- Part: one of the two long members of a track's end module; a guide rail runs along its top.
- Datum: the outer end of the beam, at its underside.
- Length between the two end flanges: 2,520 mm. Rail-seat level: 140 mm up.
- Side faces: 100 mm apart, set by cross members on the right and a sheet guard on the left.
- Supports and cross members at 180, 920, 1,660 and 2,400 mm.
- Rail seat: a 50 mm wide bar welded along the middle of the top.
- Guard screws: M5 from the left, 125 mm up, at 25, 355, 705, 815, 1,370, 1,925 and 2,480 mm.
- Worst load: 31 kN from one bearing block, anywhere along it.
- Coolant and chips outside. 40 a year.

With length, height and width given by the neighbours, section and wall remain to be chosen. A closed tube resists the twist from supports that stand beside the beam, which an I-section would do poorly. Stock 140 × 100 tube in S235 only needs sawing.

The longest span is 740 mm. A block in its middle gives 31 × 0.74 / 4 = 5.7 kN m. A 6 mm wall has a modulus of 101 cm³, so the stress is 57 MPa and the sag 0.18 mm.

The wall also holds the guard's M5 threads: 6 mm is seven and a half pitches, so no inserts are needed. They are tapped after welding, in the left face only. The 12 mm corner radius leaves 76 mm of flat on top, 13 mm to each side of the rail seat for its welds.

The part in build123d (millimetres):

```python
"""Left end beam. Its outer end is at y = -40 and its underside at z = -70: y = 0 is where the track's first module begins, z = 0 the middle of the tube."""

from build123d import *

MODULE = 2500
BEAM_W, BEAM_H, BEAM_R = 100, 140, 12
BEAM_WALL = 6
BEAM_Z = 795
OVERHANG = 60  # of the bed past the first and the last stand
FLANGE_T = 20
GUARD_SCREW_Z = 920
SHORT_GUARD_SCREWS = (-15, 315, 665)
LONG_GUARD_SCREWS = (775, 1330, 1885, 2440)
FAR = (0, 1, 0)


def facing(at, way):
    """A place whose z points that way: out of a hole, or from a screw's tip to its head."""
    return Plane(at, z_dir=way).location


def tube_section(plane, w, h, wall, r):
    with BuildSketch(plane) as section:
        RectangleRounded(w, h, r)
        RectangleRounded(w - 2 * wall, h - 2 * wall, r - wall, mode=Mode.SUBTRACT)
    return section.sketch


def along_y(section, start, end):
    extrude(Pos(0, start, 0) * section, end - start, dir=FAR)


END_BEAM = (FLANGE_T - OVERHANG, MODULE - FLANGE_T, SHORT_GUARD_SCREWS + LONG_GUARD_SCREWS)


def beam(start, end, screws, side):
    with BuildPart() as tube:
        along_y(tube_section(Plane.XZ, BEAM_W, BEAM_H, BEAM_WALL, BEAM_R), start, end)
        with Locations(*[facing((side * BEAM_W / 2, y, GUARD_SCREW_Z - BEAM_Z - BEAM_H / 2), (side, 0, 0)) for y in screws]):
            Hole(5 / 2, BEAM_WALL + 2)
    return tube.part


result = beam(*END_BEAM, -1)
```
